Design the piece that links a lift's inner carriage to the plate that carries a camera. The carriage moves inside a mast; only a vertical rib comes out through a slot. From the mast's front face, the rib runs from 1 to 8 mm ahead. It is 12 mm wide and about 102 mm tall, with three M4 threads in its front, at the carriage's middle and 38 mm above and below.

The camera plate's back face stands 17 mm ahead of the mast. Its four 5.5 mm holes are 21 mm either side of the centre line and 40 mm above and below the middle.

The camera weighs 28 N and hangs 127 mm ahead of the mast. A passer-by may push it with 70 N in any direction, 325 mm above the carriage's middle. Nothing may rub on the mast. Ten per year, in damp air.

A sideways push at the camera twists this joint by 70 × 325 = 23 N m. Three screws in one line are poor at holding that, so the rib should.

The table is a 60 × 114 × 14 mm block of 6061, milled in two set-ups. A groove 12.1 mm wide and 5 mm deep runs its full height at the back and fits over the rib, with 0.1 mm of play. The groove's flanks take the twist.

A forward push pulls on the screws. With the camera's own weight it comes to 70 × 375 + 28 × 119 = 30 N m, tipping over the rib's lower edge, 50 mm below the middle, and the top screw sees roughly 250 N. A sideways push also prises the table off one edge of the rib, which takes 70 × 119 / 6 / 3 = 463 N from each screw, still easy for M4. The heads are sunk 4.5 mm, which leaves 4.5 mm of metal under them and a clear face for the camera plate.

Four M5 threads go right through, at the plate's holes. The back stays 3 mm clear of the mast, and the front lands at 17 mm.

The part in build123d (millimetres):

```python
"""Lift table.

The origin is the middle of its back face, 3 mm ahead of the mast; x runs across, y up and z ahead.
MAST_X, BLOCK_X, RIB_X and TABLE_X are places along the robot, and only their differences count here.
"""

from build123d import *

CLEAR = {2: 2.4, 2.5: 2.9, 3: 3.4, 4: 4.5, 5: 5.5}  # ISO 273 medium
COUNTERBORE = {3: 6, 4: 8, 5: 10}  # for cap screws
MAST_X = 235
MAST_D = 40
MAST_WALL = 4
MAST_FRONT = MAST_X + MAST_D
RAIL_H = 13
BLOCK_T = 18
FIN_L = 6
RIB_W = 12
RIB_H = 7
RIB_SCREWS = (-38, 0, 38)
BLOCK_X = MAST_X + MAST_WALL + RAIL_H
RIB_X = BLOCK_X + BLOCK_T + FIN_L + RIB_H
TABLE_X, TABLE_T, TABLE_W, TABLE_H, TABLE_SCREWS = MAST_FRONT + 3, 14, 60, 114, (21, 40)
UP = (Align.CENTER, Align.CENTER, Align.MIN)
TABLE_GRIP = 4.5

with BuildPart() as table:
    Box(TABLE_W, TABLE_H, TABLE_T, align=UP)
    Box(RIB_W + 0.1, TABLE_H, RIB_X - TABLE_X, align=UP, mode=Mode.SUBTRACT)  # groove for the carriage's rib
    with Locations(*[(0, z, TABLE_T) for z in RIB_SCREWS]):
        CounterBoreHole(CLEAR[4] / 2, COUNTERBORE[4] / 2, TABLE_X + TABLE_T - RIB_X - TABLE_GRIP)
    with GridLocations(2 * TABLE_SCREWS[0], 2 * TABLE_SCREWS[1], 2, 2):
        Hole(5 / 2)

result = table.part
```
